A forearm splint with an open top needs a closure near the wrist that one hand can work.

- On each side of the seam the splint has a flap, 5 mm thick with its liner, above a window. The lower edges of the flaps lie about 49 mm apart, and the arm is below them.
- The windows start 90 mm behind the splint's front datum. Another strap uses them from 105 mm on, but at their lower edges: it runs round the splint's spine and the tube under it.
- A 60 N load on the hook ahead of the splint asks 155 N of this closure, shared by its two sides.
- It must adjust to the arm and have no hard parts against the skin.
- Need: 20 a year, washable by hand.

Each side has to hold 155 / 2 = 78 N. Back-to-back hook-and-loop, 1.5 mm thick, closes on itself at any length, has no buckle and opens with one hand. It is a plain strip cut from the roll, and is sewn to the splint's liner, so that it doesn't draw through the windows when one hand pulls an end.

The strap forms a ring. It goes through both windows, under the two flaps and over the top, so that it pulls both flaps together and cannot slip off them. At each window it turns round the flap's 5 mm edge. The loop face must look out of the ring: under the flaps that face lies on the arm, and hooks would chafe the skin.

It is 23 mm wide and laps on itself for about 48 mm over the top. At 0.1 N/mm² in shear, those 1,100 mm² hold some 110 N, against the 78 N asked. The lap lies on the outside, where the free hand finds it.

The part in CadQuery (millimetres):

```python
"""Front strap."""

import math
import cadquery as cq

STRAP_T = 1.5
SHELL_T = 2
LINER_T = 3
END_FLAT = 0.495  # the end flats stop short of their middles, where a closed form has its seam
DARK_R, DARK_CORE = 34, 3.5
DARK_FRONT_STRAP, DARK_FRONT_LOOP = (91.5, 114.5), (22, 25)  # the loop's centre height and radius
TURN = (24.539, 29.322)  # y and z of the window edge that the strap turns round, mid-wall

# Back-to-back hook-and-loop: a ring through both windows and round both flaps, which closes on itself over the top.
wall = SHELL_T + LINER_T
r, lap, (height, top) = wall / 2 + STRAP_T, STRAP_T + 0.1, DARK_FRONT_LOOP
under = DARK_R - wall - STRAP_T + DARK_CORE

# A roller is (y, z, radius of the sheet's outer face); a negative radius bends the other way.
# The first and the last roller only aim the end flats.
rollers = [
    (TURN[0], TURN[1], r + lap),
    (0, height, top + lap),
    (-TURN[0], TURN[1], r),
    (0, 0, -under),
    (TURN[0], TURN[1], r),
    (0, height, top),
    (-TURN[0], TURN[1], r - lap),
]

# the outward direction of each flat, tangent to the rollers at its ends
outward = []
for (ya, za, ra), (yb, zb, rb) in zip(rollers, rollers[1:]):
    angle = math.atan2(zb - za, yb - ya) - math.acos((ra - rb) / math.hypot(yb - ya, zb - za))
    outward.append(cq.Vector(math.cos(angle), math.sin(angle)))


def touch(roller, out, depth):
    y, z, radius = rollers[roller]
    return cq.Vector(y, z) + out * (radius - depth)


def face_points(depth):
    """One face of the sheet: its start, then the start, middle and end of each bend, then its end."""
    last = len(outward) - 1
    points = [touch(0, outward[0], depth) * END_FLAT + touch(1, outward[0], depth) * (1 - END_FLAT)]
    for k in range(1, last + 1):
        before, after = outward[k - 1], outward[k]
        points += [touch(k, out, depth) for out in (before, (before + after).normalized(), after)]
    points.append(touch(last, outward[last], depth) * (1 - END_FLAT) + touch(last + 1, outward[last], depth) * END_FLAT)
    return [(p.x, p.y) for p in points]


outer, inner = face_points(0), face_points(STRAP_T)

profile = cq.Workplane("YZ", origin=(DARK_FRONT_STRAP[0], 0, 0)).moveTo(*inner[0])
for side in (outer, inner[::-1]):
    profile = profile.lineTo(*side[0])
    for k in range(1, len(side) - 1, 3):
        profile = profile.lineTo(*side[k]).threePointArc(side[k + 1], side[k + 2])
    profile = profile.lineTo(*side[-1])

result = profile.close().extrude(DARK_FRONT_STRAP[1] - DARK_FRONT_STRAP[0])
```
